Please design the plate that carries a robot's frame rail on over its rear suspension. A pair works together, one on each side of the rail, 30 mm apart.

Measure from the lower corner of the rail's rear end, rearward and up.

- Rail: 30 mm square tube running forward from the datum, welded to a floor plate along its underside.
- Strut pin: 12 mm, at 29 rearward and 77 up.
- Buffer plate: 38.5 mm square and 6 mm thick, centred 122 rearward, with its top face 47.6 up. It hangs under both lugs.
- A cover lies 95 up; stay below it.

The buffer pushes up with as much as 700 N per pair when goods rest on the deck's rear edge. The strut adds up to 500 N at its pin. Floors may be wet. Four per robot, 800 a year.

The load sits 122 mm beyond the rail, so the lug is a cantilever that bends in its own plane. A flat profile laser-cut from 3 mm S355 does that without a fold.

It laps the rail's side for 66 mm at the full 30 mm height, for a long weld. From there it rises over the strut pin, then runs out level on the buffer plate to that plate's far edge, 141 mm behind the rail. The top edge falls towards the tip as the bending moment does.

The pin hole is the section to check. Each lug takes 350 N × 93 mm = 33 N m there, about 33 MPa with the hole deducted. The metal above the hole is 7 mm deep, and the top stays 5 mm under the cover. The corners round the eye have a 13 mm radius.

The model, in CadQuery:

```python
"""Rear lug. A pair of these carries the rail on over the rear strut to the plate above the castor's buffer.

Y runs rearward and Z up; the lower corner of the rail's rear end lies at Y = 281, Z = 131.
"""

import cadquery as cq

FLOOR_Z = 128
FLOOR_T = 3
FLOOR_TOP = FLOOR_Z + FLOOR_T
RAIL = 30
RAIL_ENDS = (-245, 281)
FRONT_CASTOR_Y = -380
REAR_CASTOR_Y = 385
CASTOR_H = 125
BUFFER_H = 40
BUFFER_SET = 0.4
STOP_PLATE = (38.5, 6)
BUFFER_YS = (-265, 60, 403)
PIN_D = 12
STRUT_EYE = (-305, 98)
EYE_R = 13
CASTOR_SEAT_T = 8
CASTOR_SEAT_TOP = CASTOR_H + CASTOR_SEAT_T
STRUT_L = 110
STRUT_TOP = (STRUT_EYE[0], STRUT_EYE[1] + STRUT_L)
REAR_TOP = (FRONT_CASTOR_Y + REAR_CASTOR_Y - STRUT_TOP[0], STRUT_TOP[1])
LUG_T, LUG_TOE, LUG_LAP = 3, 9, 66  # lap: of the rear lugs on the rail
ROOF_Z = CASTOR_SEAT_TOP + BUFFER_H - BUFFER_SET

(y, z), end, tip, under = REAR_TOP, RAIL_ENDS[1], BUFFER_YS[2] + STOP_PLATE[0] / 2, ROOF_Z + STOP_PLATE[1]
outline = [
    (end - LUG_LAP, FLOOR_TOP), (end, FLOOR_TOP), (end, FLOOR_TOP + LUG_TOE), (y + EYE_R, under), (tip, under), (tip, under + LUG_TOE),
    (y + EYE_R, z + EYE_R), (y - EYE_R, z + EYE_R), (end - LUG_LAP, FLOOR_TOP + RAIL),
]
pin_hole = cq.Workplane("YZ").moveTo(y, z).circle(PIN_D / 2).extrude(LUG_T, both=True)
lug = (
    cq.Workplane("YZ")
    .polyline(outline)
    .close()
    .extrude(LUG_T / 2, both=True)
    .edges("|X")
    .edges(cq.selectors.BoxSelector((-LUG_T, y - EYE_R - 1, FLOOR_TOP), (LUG_T, y + EYE_R + 1, z + EYE_R + 1)))
    .fillet(EYE_R)
    .cut(pin_hole)
)

result = lug
```
